- Skin of a server cabinet's front door, 72 to 2,000 mm above the floor in a 600 mm bay.
- Datum: outer face, centreline, lower edge.
- Pivot axis 286 mm right, 10 mm behind the face. Hinge plates enter both right-hand corners, 2 to 7 mm inside the end edges; the door must lift 3 mm.
- The frame lies 30.5 mm behind the face. Foam 12 mm thick between them is to be squeezed 25 to 40 per cent.
- Welded in later: a 6 mm bar across each end, its outer face 8 mm from the lower edge or 11 mm from the upper, which backs the foam there; also glazing bars and bosses for the lock.
- Pane 448 × 1,677 mm, 9.4 kg, centred 1,041.5 mm up, lapping its opening by 15 to 25 mm.
- Handle 261 mm left, 1,136 mm up: 22 mm boss; lock body 23 × 46 mm, 104 mm lower; M5 screws 45 mm above and 145 mm below.
- 1,200 a year, without press tools.

The foam sets the depth: a 22 mm door leaves 8.5 mm for it, a squeeze of 29 per cent. I fold the skin from 2 mm DC01, 592 mm wide and 1,928 mm high, which leaves 4 mm to each side of the bay. The long edges turn back 22 mm and then inward by 18 mm. That stiffens a sheet with most of its middle gone and gives the foam a flat seat.

The window is 418 × 1,647 mm, the largest that still laps the glass by 15 mm. The 87 mm left at each side has room for the handle.

At the hinge corners the edge is notched, 8 mm high below and 11 mm above. The extra 3 mm lets the door lift. The handle gets a 22.5 mm hole, a 25 × 50 mm slot and two 5.5 mm holes.

Laser and press brake make it; the inward lips need a gooseneck punch. It is powder-coated after welding.

The part in OpenSCAD (millimetres):

```openscad
// Glazed door.

$fn = 96;

RACK_W = 600;
HEIGHT = 2000;
DOOR_D = 22;
FRAME_T = 2.5;
M5_CLEAR = 5.5;
DOOR_GAP = 4;
DOOR_LIP = 18;
DOOR_T = 2;
DOOR_RELIEF = 5;
END_IN = 8;
FLOAT = 3;
DOOR_Z = 72;
HANDLE_IN = 39;
HANDLE_Z = 1208;
HANDLE_SCREWS = [45, -145];
LOCK_Z = -104;
WINDOW_W = 418;
WINDOW_Z = [290, 1937];
WINDOW_MID = (WINDOW_Z[0] + WINDOW_Z[1]) / 2;
WINDOW_H = WINDOW_Z[1] - WINDOW_Z[0];

wide = RACK_W - 2 * DOOR_GAP;
high = HEIGHT - DOOR_Z;
depth = 4 * FRAME_T;
eps = 0.01;

module rounded(w, h, r) {
    offset(r) offset(delta = -r) square([w, h], center = true);
}

// Cutter through the front of the door, from a profile in x and z
module front_cut(x, z) {
    translate([x, 0, z])
        rotate([90, 0, 0])
            linear_extrude(2 * depth, center = true)
                children();
}

// Cutter for a window with rounded corners in the front of the door.
module window(x, z, w, h) {
    front_cut(x, z) rounded(w, h, 3);
}

// Folded sheet, with lips turned inward
module sheet() {
    linear_extrude(high)
        difference() {
            translate([0, DOOR_D / 2])
                rounded(wide, DOOR_D, 2 * DOOR_T);
            // inside
            translate([0, DOOR_D / 2])
                rounded(wide - 2 * DOOR_T, DOOR_D - 2 * DOOR_T, DOOR_T);
            // opening
            translate([-(wide / 2 - DOOR_LIP), DOOR_D / 2])
                square([wide - 2 * DOOR_LIP, DOOR_D / 2 + eps]);
        }
}

// room for the hinges
module hinge_room() {
    for (z = [0, high - FLOAT]) {
        translate([wide / 2, DOOR_D / 2, z])
            cube([2 * DOOR_RELIEF, DOOR_D + 2 * eps, 2 * END_IN], center = true);
        translate([wide / 2, DOOR_D, z])
            cube([2 * DOOR_LIP + 2, 2 * DOOR_RELIEF, 2 * END_IN], center = true);
    }
}

// Handle, lock and screws
module handle_cuts() {
    x = -(RACK_W / 2 - HANDLE_IN);
    z = HANDLE_Z - DOOR_Z;
    front_cut(x, z) circle(d = 22.5);
    window(x, z + LOCK_Z, 25, 50);
    for (up = HANDLE_SCREWS)
        front_cut(x, z + up) circle(d = M5_CLEAR);
}

difference() {
    sheet();
    hinge_room();
    handle_cuts();
    window(0, WINDOW_MID - DOOR_Z, WINDOW_W, WINDOW_H);
}
```
